- Job: spread the slim stem of a gold-coloured trophy cup onto its square base, in a bell shape that looks like solid metal.
- Datum: the flat deck it stands on, at the cup's axis. The deck is 70.7 mm square.
- From the deck rises a ring 64.4 mm across, 1.5 mm thick and 2 mm high, with four slots 1.7 mm wide at 0, 90, 180 and 270°.
- The stem stands at 34.5 mm up. Its end is a ring, 37 mm inside and 41 mm outside, with four inward keys at the same angles, 1.4 mm wide and 2.5 mm long, starting 0.3 mm above its end.
- Both joints must centre and must stop turning.
- An M6 rod passes down the axis and squeezes the column with up to 460 N.
- Indoors, 0 to 35 °C.
- 5,000 a year.

The stem presses at a radius of about 19.5 mm, but a hollow bell has its wall further out: just under the top its inside is 25.5 mm from the axis. Sixteen ribs, 1.2 mm thick and 8 mm deep, carry the thrust across that gap, about 29 N each. A hub ties their inner ends together.

I mould it in ABS, open underneath, and metallise it. The outside carries 24 round lobes, which four side slides release. The top wall is 3 mm, and the wall stays thick down to the lobes so that the melt can feed them. Locally they reach nearly 4 mm, so sink marks need watching.

Below, a 65 mm bore drops over the deck's ring with 0.3 mm of clearance, and four keys enter its slots. On top, a slotted ring 36.4 mm across and 2 mm high does the same for the stem. The rod's hole is 6.6 mm.

The model, in CadQuery:

```python
"""Bell foot."""

import math

import cadquery as cq

DRAFT, RIB_DRAFT = 1.5, 0.5
ROD_HOLE = 6.6  # ISO 273 clearance for M6
SPIGOT_T, SPIGOT_H, SPIGOT_PLAY = 1.5, 2, 0.3
KEYS = 4
KEY_W = 1.4
KEY_PLAY = 0.3
KEY_OUT, KEY_H = 2.5, 15  # a key stands out from the inside wall and runs up until it meets it
RIB_T = 1.2
BELL_H = 34.5
BELL = [(34.5, 0), (34, 5.5, 1), (32.5, 6), (32.5, 8, 1), (31, 8.5), (30, 25, 30), (28, BELL_H, 4)]
LOBES, LOBE_R, LOBE_CIRCLE, LOBE_Z = 24, 8, 25, 16
BELL_WALL, BELL_BORE_R = 3, 32.5  # the wall stays thick down to the lobes, to feed them
BELL_RIBS, HUB_R, HUB_Z = 16, 10, 23.5  # the hub ties the ribs together
BELL_HUB = [(HUB_R - 0.7, BELL_H - BELL_WALL, 0.5), (HUB_R - 0.5, HUB_Z), (HUB_R + 0.5, HUB_Z), (HUB_R + 0.7, BELL_H - BELL_WALL, 0.5)]
BELL_ROOM = [(25.5, BELL_H - BELL_WALL, 1.5), (27.5, 22, 10), (29.2, 17.5, 6), (29.5, 6.5, 1), (32.3, 4, 1), (BELL_BORE_R, 0)]
STEM_BORE_R = 18.5


def section(corners):
    """The upright face between these corners and the axis, ready to revolve."""
    start, end = (0, corners[0][1]), (0, corners[-1][1])
    sketch = cq.Sketch().polygon([start, *[c[:2] for c in corners], end, start])
    for x, z, *radius in corners:
        if radius:
            corner = cq.selectors.NearestToPointSelector((x, z, 0))
            sketch = sketch.reset().vertices(corner).fillet(radius[0])
    return sketch.reset()


def keys(bore_r, z=0, play=0):
    """The keys inside a bore; with play, the slots that take them."""
    return (
        cq.Workplane("XY", origin=(0, 0, z + KEY_PLAY - play))
        .polarArray(bore_r, 0, 360, KEYS)
        .rect(2 * (KEY_OUT + play), KEY_W + play)
        .extrude(KEY_H, taper=-RIB_DRAFT)
    )


def spigot(bore_r, z):
    """A slotted ring that centres the bore above it and takes its keys."""
    outer = bore_r - SPIGOT_PLAY
    inner = outer - SPIGOT_T
    lean = SPIGOT_H * math.tan(math.radians(2 * DRAFT))
    return (
        cq.Workplane("XZ")
        .polyline([(inner, z), (outer, z), (outer - lean, z + SPIGOT_H), (inner + lean, z + SPIGOT_H)])
        .close()
        .revolve(360, (0, 0, 0), (0, 1, 0))
        .cut(keys(bore_r, z, KEY_PLAY))
    )


lobe = cq.Workplane("XY").sphere(LOBE_R, angle3=90).rotate((0, 0, 0), (0, 0, 1), -45).val()
lobes = (
    cq.Workplane("XY", origin=(0, 0, LOBE_Z))
    .polarArray(LOBE_CIRCLE, 180 / LOBES, 360, LOBES)
    .eachpoint(lambda loc: lobe.moved(loc), True)
)

ribs = (
    cq.Workplane("YX", origin=(0, 0, BELL_H - BELL_WALL))
    .polarArray(LOBE_CIRCLE, 0, 360, BELL_RIBS)
    .rect(2 * (LOBE_CIRCLE - HUB_R), RIB_T)
    .extrude(BELL_H - BELL_WALL - HUB_Z, taper=RIB_DRAFT)
)

# hollow, with keys, and ribs that take the stem's thrust
room = (
    cq.Workplane("XZ")
    .placeSketch(section(BELL_HUB + BELL_ROOM))
    .revolve(360, (0, 0, 0), (0, 1, 0))
    .cut(ribs)
    .cut(keys(BELL_BORE_R))
)

bell = (
    cq.Workplane("XZ")
    .placeSketch(section(BELL))
    .revolve(360, (0, 0, 0), (0, 1, 0))
    .union(lobes)
    .cut(room)
    .union(spigot(STEM_BORE_R, BELL_H))
    .cut(cq.Workplane("XY").circle(ROD_HOLE / 2).extrude(BELL_H + SPIGOT_H))
)

result = bell
```
